Please design the hollow motor shaft for a robot joint; we use 180 a year. It turns at up to 2,500 rpm and passes 2.4 N·m to a reducer. All distances run rearward from the rear face of the reducer's input.

- Input: 42 outside, six M3 threads on a 35.5 circle.
- Magnet ring: bore 51, from 1.5 to 28.5, bonded on.
- Bearing 25 × 37 × 7: from 36 to 43, its inner ring tight on the shaft.
- Slip clutch, bore 23: from 45.5 to 52.3, including a DIN 471 circlip 23 × 1.2 at its rear. It is squeezed by 185 N, and its washers must turn with the shaft at 1.8 N·m.
- Encoder ring, bore 23: from 52.3 to 55.3.

A 19 mm tube runs through the middle at another speed and must never touch. The joint is closed and dry.

The bearing seat and the clutch's edges want steel, and everything is concentric, so the shaft is turned from C45.

The bore is 19.8, which clears the inner tube by 0.4 all round. At the front a 2 mm deep recess fits over the reducer's 42 mm input and centres the shaft. A 55 mm collar stops the magnet ring, which is glued on a 50.95 seat. The six screws pass through the whole 31 mm hub, so they are tightened from the rear.

Behind it the shaft steps down to 25.01 for the bearing, a light press fit, and to 22.96 for the clutch and encoder ring. A flat, 0.7 mm deep, turns the clutch's washers. The wall under it is only 0.9 mm, the thinnest place, but 1.8 N·m is very little there: even the 22 mm circlip groove sees about 2.5 MPa in torsion. The groove's rear wall is at 52.3, where the clutch ends.

The part in build123d (millimetres):

```python
"""Large rotor shaft. The rear face of the reducer's input lies at z = -33.5, and rearward is -z."""

from math import hypot
from types import SimpleNamespace
from build123d import *

LARGE = SimpleNamespace(
    name="Large", d=122, wall=4.5, port_z=-71, screw=4, radial=12, fin=11, speed=150,
    band_d=117, band_w=14, band=(121.5, 114.5), flange_d=110, flange_top=35, dish_d=76, dish_z=28, neck_d=94, neck=9,
    frame=25, rated=87, peak=204, grams=(1428, 420, 200),  # strain wave reducer of the high-torque series
    gear_d=115, gear_t=9, gear_pcd=102, body_d=90, body_z=-27.5, out_z=21, out_d=76, out_pcd=57,
    in_z=-33.5, in_d=42, in_pcd=35.5, in_bore=29, in_shaft=35,
    stator_d=85, stack=23, coil=5.5, rim=2.2, gap_d=63, rotor_bore=51, motor_nm=2.4, ohms=0.16, motor_grams=(291, 170, 191),
    seat=4, carrier_d=94, carrier_z=-79.5, hub=31, bearing="6805", bearing_size=(25, 37, 7),
    tail_d=23, star_r=33, clutch_d=32, clutch_spring=(0.4, 185), circlip=(22, 1.2, 2.9),  # the clutch slips at 1.8 N m
    tube=(19, 15), ring_d=38, post_r=38, posts=(60, 180, 300), dowels=(30, 210),
    board_d=96, pole=5, terminal_x=24, window=(-21.5, 27.5), lead_r=38, lead_angle=131, lead_sleeve=(8, 6), lead_d=2, amps=12,
    encoder_window=(-14, -32), sockets={"rotor encoder": (-10, -24), "output encoder": (-18, -24), "brake": (-15.5, 14.5), "thermistor": (-22, 14.5)})
FIT = 0.04
GLUE_GAP = 0.05
LEAD_IN, PRESS = 0.6, 0.02  # chamfer of a fit, and twice the bearing's grip on the diameter
BEARING_SUNK = 3
STAR_GAP = 1
WASHER_T = 1
LINING_T = 0.5
TAIL_FLAT = 0.7
CLUTCH = 6.8
RING_T = 3
DOWN = (Align.CENTER, Align.CENTER, Align.MAX)
CLEAR = {2: 2.4, 3: 3.4, 4: 4.5, 5: 5.5, 6: 6.6, 8: 9}


def outline(points):
    """A face through (x, y) corners; a third number rounds that corner."""
    face = Face(Wire.make_polygon([p[:2] for p in points]))
    for p in points:
        if len(p) > 2 and p[2]:
            face = face.fillet_2d(p[2], [face.vertices().sort_by_distance((*p[:2], 0))[0]])
    return face if face.normal_at().Z > 0 else -face


def broken(points):
    """The (r, z) corners of a turned profile; a third number is a chamfer."""
    out = []
    for k, p in enumerate(points):
        for q in (points[k - 1], points[(k + 1) % len(points)]) if len(p) > 2 else ():
            part = p[2] / hypot(q[0] - p[0], q[1] - p[1])
            out.append((p[0] + (q[0] - p[0]) * part, p[1] + (q[1] - p[1]) * part))
        out += [p] * (len(p) == 2)
    return out


def half_section(points):
    return Plane.XZ * outline(broken(points))


def tube_profile(outer, inner, z0, z1, edge=0.3):
    return [(inner / 2, z0, edge), (outer / 2, z0, edge), (outer / 2, z1, edge), (inner / 2, z1, edge)]


def ring_of(radius, angles, z=0, flip=False):
    """Places round the z axis, looking up, or down if flipped."""
    return [Rot(0, 0, a) * Pos(radius, 0, z) * Rot(180 * flip, 0, 0) for a in angles]


def spaced(count, first=0):
    return [first + 360 * k / count for k in range(count)]


def drill(d, depth):
    Cylinder(d / 2, depth, align=DOWN, mode=Mode.SUBTRACT)


def cut_turned(points):
    add(Solid.revolve(half_section(points), 360, Axis.Z), mode=Mode.SUBTRACT)


def rotor_z(m):
    """The magnet ring's front face; the stator's stack begins 2 behind it."""
    return m.in_z - 1.5


def bearing_z(m):
    """The rear bearing's rear face."""
    return m.carrier_z + BEARING_SUNK


def tail_z(m):
    """The rotor shaft's shoulder for the clutch."""
    return m.carrier_z - STAR_GAP + LINING_T + WASHER_T


def shaft_end(m):
    return tail_z(m) - CLUTCH - RING_T


def circlip_groove(m):
    """Diameter, rear wall and width, to DIN 471."""
    return m.circlip[0], tail_z(m) - CLUTCH, m.circlip[1] + 0.1


def shaft_profile(m):
    bore, hub, journal, collar = m.tube[0] / 2 + 0.4, (m.rotor_bore - GLUE_GAP) / 2, m.bearing_size[0] / 2 + PRESS / 4, m.rotor_bore / 2 + 2
    pilot, tail, step = m.in_d / 2 + FIT / 2, (m.tail_d - FIT) / 2, bearing_z(m) + m.bearing_size[2]
    return [(bore, m.in_z, 0.3), (pilot, m.in_z), (pilot, m.in_z + 2, 0.3), (collar, m.in_z + 2, 0.3), (collar, rotor_z(m), 0.3), (hub, rotor_z(m)),
            (hub, m.in_z - m.hub, LEAD_IN), (journal + 1, m.in_z - m.hub), (journal + 1, step), (journal, step), (journal, tail_z(m), 0.2),
            (tail, tail_z(m)), (tail, shaft_end(m), 0.3), (bore, shaft_end(m), 0.2)]


m = LARGE

groove_d, wall, width = circlip_groove(m)
with BuildPart() as shaft:
    revolve(half_section(shaft_profile(m)), Axis.Z)
    cut_turned([p[:2] for p in tube_profile(m.tail_d + 2, groove_d, wall, wall + width)])
    with Locations(*ring_of(m.in_pcd / 2, spaced(6), m.in_z)):
        drill(CLEAR[3], m.hub)
    with Locations((m.tail_d / 2 - TAIL_FLAT, 0, tail_z(m))):  # the flat that drives the clutch's washers
        Box(5, m.tail_d, 10, align=(Align.MIN, Align.CENTER, Align.MAX), mode=Mode.SUBTRACT)

result = shaft.part
```
